Four magnet arcs have to sit evenly and at the right depth in a motor's steel tube while their adhesive cures, and this part puts them there; 1,200 a year. The tube's bore is 66 mm and its end face, the datum, is 76 mm across, with a 2 mm pin standing out of it at 235 degrees on a radius of 35. The magnets each span 66 degrees, centred at 45, 135, 225 and 315, are 25 mm long and 4.7 thick, and begin 4 mm inside the tube. Outside the end face there is 1.7 mm of room in a 76 mm bore, a 54 mm rotor turns within, and two 4 mm screws run through the tube at 0 and 180 degrees on a radius of 30.25.

The cage locates from the tube's end face and its pin. A flange 1.5 mm thick lies on that face, inside the 1.7 mm of room, and a 2.1 mm hole drops over the pin, which sets the poles' angle.

From the flange, four curved ledges reach 4 mm into the bore. Each stops a magnet; between them the screws pass. The ledges are 1.8 mm thick, enough to catch the outer part of a 4.7 mm magnet.

A rib stands along each magnet edge, eight in all. They reach 12.5 mm along the magnets, half their length, which guides them straight, and stay more than 1 mm clear of the rotor.

One moulding in glass-filled PA6 replaces a loose jig on the bench and simply stays in the motor. Ribs and ledges taper to leave the mould. The flange has a flat on its rim, 1 mm inside the surrounding bore, so the gate's stub can't touch.

CAD program (build123d, mm):

```python
"""Magnet cage. A flange on the yoke's pin, with a step for each magnet to stop on and a rib along each of its edges.

The yoke is the motor's steel tube. z = 0 is the flange's outer face, so the tube's end face lies at z = 1.5; z runs
rearward, into the tube. Seen from outside, looking into the tube at this end, the angles run clockwise.
"""

import math
from build123d import *

YOKE_X = 156.5
SPIGOT_D, SPIGOT_L, YOKE_BORE = 76, 4.5, 66
SPIGOT_X = YOKE_X - SPIGOT_L
PIN_D = 2
PIN_PCD = 70
PIN_ANGLE = 235
POLE_ANGLES = range(45, 360, 90)
CORE_X = YOKE_X
LAMINATION_T = 0.5
LAMINATIONS = 48
CORE_L = LAMINATIONS * LAMINATION_T
MAGNET_ARC = 66
MAGNET_L = 25
MAGNET_X = CORE_X + (CORE_L - MAGNET_L) / 2
CAGE_T, CAGE_L, CAGE_RIB = 1.5, 18, 4.4  # the magnets' cage: its wall, and its ribs' length and depth
CAGE_X = SPIGOT_X - CAGE_T
CAGE_FLAT = SPIGOT_D / 2 - 1  # the gate's stub stands on a flat of the rim, clear of the housing's bore


def polar(r, angle):
    return r * math.cos(math.radians(angle)), r * math.sin(math.radians(angle))


def bolt_circle(pcd, angles):
    return [polar(pcd / 2, a) for a in angles]


def half_section(outside, inside=None):
    """The sketch of a turned piece, with its chamfers and radii."""
    points = [*outside, *reversed(inside or [(0, outside[0][1]), (0, outside[-1][1])])]
    with BuildSketch(Plane.XZ) as sketch:
        Polygon(*[(d / 2, z) for d, z, *_ in points], align=None)
        for d, z, *edge in points:
            if edge and edge[0]:
                corner = sketch.vertices().sort_by_distance((d / 2, z))[0]
                chamfer(corner, edge[0]) if edge[0] > 0 else fillet(corner, -edge[0])
    return sketch.sketch


def face_at(z, way=1):
    return Location((0, 0, z), (0, 0, 0) if way > 0 else (0, 180, 0))


def spots(pcd, angles, z, way=1):
    """Places on a bolt circle, on a face that looks rearward (1) or forward (-1)."""
    return [Pos(*p) * face_at(z, way) for p in bolt_circle(pcd, angles)]


outside, step = YOKE_BORE - 0.2, MAGNET_X - CAGE_X
ledge = half_section([(outside, 0), (outside - 0.1, step)], [(outside - 2 * CAGE_T - 0.6, 0), (outside - 2 * CAGE_T - 0.5, step)])
with BuildPart() as cage:
    revolve(half_section([(SPIGOT_D - 0.4, 0), (SPIGOT_D - 0.5, CAGE_T)], [(outside - 0.6, 0), (outside - 0.5, CAGE_T)]), Axis.Z)
    split(bisect_by=Plane.YZ.offset(CAGE_FLAT), keep=Keep.BOTTOM)
    for pole in POLE_ANGLES:
        revolve(Rot(0, 0, pole - MAGNET_ARC / 2 - 1) * ledge, Axis.Z, MAGNET_ARC + 2)
    with BuildSketch():
        with Locations(*[Rot(0, 0, pole + side * MAGNET_ARC / 2) * Pos((outside - CAGE_RIB) / 2 - 0.1, side * (CAGE_T + 0.3) / 2) for pole in POLE_ANGLES for side in (1, -1)]):
            Rectangle(CAGE_RIB, CAGE_T + 0.3)
    extrude(amount=CAGE_L, taper=0.6)
    with Locations(*spots(PIN_PCD, [PIN_ANGLE], CAGE_T)):
        Hole(PIN_D / 2 + 0.05)

result = cage.part
```
